- Closes the back of a three-sided stainless collar that stands in a condensate tray. Wet for years.
- Datum: x from the collar's middle, z from the flat face of a heat sink below.
- Collar: 1 mm walls, 145 apart inside, with notches in their rear edges, 8.2 long, centred at z 20 and 40. Its front edge is at z 50.5, and a sponge gasket must meet front and back alike.
- Tray: its underside crosses this part at z 6.7 in the middle, and falls 2° to the right. The joint to it must be watertight, and is made from below.
- Leads up to z 2.2 pass underneath within x ±8.
- The sink's face reaches x ±65, and can support the collar at the back.
- One per unit, 600 units a year.

It stands in water and gets welded to its neighbours, so it is the same kind of sheet as they are: 1 mm 304, cut flat by laser. No bends are needed.

Four tabs, 8 mm long, drop into the collar's notches. They locate the plate for welding, and melt into the corner seams, so no jig has to hold it.

The lower edge is cut at 2° to follow the tray's underside. The seam then follows this edge, and crosses the two legs. Two legs, 8 mm wide at x ±52, go on down to the sink and hold the collar at the right height.

Between the legs there are 96 mm for the leads. The edge is about 4 mm above them, or 3 under a 1 mm weld bead. The top is straight at z 50.5, level with the front.

The part in CadQuery (millimetres):

```python
"""Surround back. Its lower edge follows the tray's underside. Two legs stand on the sink and set the height of the way for the leads between them;
its tabs are fused into the surround's notches with the corner seams.
The surround is the collar. The plate is drawn flat: y runs up it, and y = 0 lies 2.5 below the sink's face. The heights in the constants count from the table under the product, with the sink's face at 104"""

import cadquery as cq
from math import radians, tan

SURROUND, SURROUND_Z = (147, 124), (101.5, 154.5, 165)   # lower edge, top of the front, top of the sides
BACK_TABS, BACK_TAB = (124, 144), 8         # heights and length of the tabs that locate the surround's back in its sides
BACK_LEG_X, BACK_LEG = 52, 8
TRAY_Z = 108.5
TRAY_FALL = 2
SINK_TOP = 104
T = 1                                       # of sheet metal, where nothing else is said
FALL = tan(radians(TRAY_FALL))


x, (low, front, _) = SURROUND[0] / 2 - T, SURROUND_Z
foot = TRAY_Z + SURROUND[1] / 2 * FALL - low
part = (
    cq.Workplane("XY")
    .polyline([(-x, foot + x * FALL), (x, foot - x * FALL), (x, front - low), (-x, front - low)])
    .close()
    .extrude(T)
    .pushPoints([(0, z - low) for z in BACK_TABS])
    .rect(SURROUND[0], BACK_TAB)
    .extrude(T)
    .pushPoints([(s * BACK_LEG_X, (SINK_TOP + front) / 2 - low) for s in (-1, 1)])
    .rect(BACK_LEG, front - SINK_TOP)
    .extrude(T)
)

result = part
```
